The camera gimbal of an inspection drone hangs from this part on four soft silicone balls, which keep the rotors' vibration out of the picture. Taking the gimbal's yaw axis as the datum, the balls' necks, 8 mm across and 2 mm long between 12 mm shoulders, lie 40 mm to each side and 33 mm ahead and behind, and the part itself hangs from the aircraft on M3 standoffs 22 mm to each side and 60 mm ahead and behind. Through two diagonally opposite balls runs a loose M3 screw with a 9 mm washer at each end, which catches the gimbal if the balls tear. The gimbal's control housing, 58 mm wide and 76 long, swings with the gimbal just 1 mm below and takes three plugs from above; with about 0.9 kg of gimbal and 3 g landings the pull is 27 N, outdoors, for 300 aircraft a year.

It is a flat frame with a light load, 27 / 4 = 7 N a ball, so I rout it from phenolic laminate. The balls' necks are 2 mm long, and that sets the sheet's thickness.

The housing hangs 1 mm below, and a closed plate would be struck at the first bump. An opening of 63 x 81 mm leaves 2.5 mm round the housing, so it can rise into the frame. The plugs reach their sockets by the same way.

The outline is 100 x 132 mm. Beside the opening that leaves rails 18.5 mm wide, with 4.5 mm of laminate inside each 8 mm ball hole and 6 outside, so the balls' 12 mm shoulders rest fully on the sheet. The holes must not grow to 9 mm, or the catching screws' washers would slip through once a ball has torn. The end rails are 25.5 mm wide and take the four 3.4 mm standoff holes.

The outer corners have a radius of 18 mm and the opening's 8 mm, which an ordinary cutter follows.

The part in OpenSCAD (millimetres):

```openscad
// Mount plate.

$fn = 96;

CLEAR_3 = 3.4;
DAMPER_AT = [40, 33];
DAMPER_NECK = 8;
LOBE_R = 10;
GIMBAL_PLATE_T = 2;
HOUSING = [58, 76];
MOUNT_SCREW = [22, 60];

eps = 0.01;

function four(x, y) = [[x, y], [-x, y], [-x, -y], [x, -y]];

MOUNT_HOLES = [
    [DAMPER_NECK, four(DAMPER_AT.x, DAMPER_AT.y)],
    [CLEAR_3, four(MOUNT_SCREW.x, MOUNT_SCREW.y)]
];

// The circles of a table [diameter, places].
module drilled(holes) {
    for (hole = holes, at = hole[1])
        translate(at) circle(d = hole[0]);
}

module rounded_rectangle(x, y, r) {
    offset(r = r) square([x - 2 * r, y - 2 * r], center = true);
}

module plate() {
    linear_extrude(GIMBAL_PLATE_T)
        difference() {
            rounded_rectangle(2 * (DAMPER_AT.x + LOBE_R), 2 * MOUNT_SCREW.y + 12, 18);
            rounded_rectangle(HOUSING.x + 5, HOUSING.y + 5, 8);
            drilled(MOUNT_HOLES);
        }
}

plate();
```
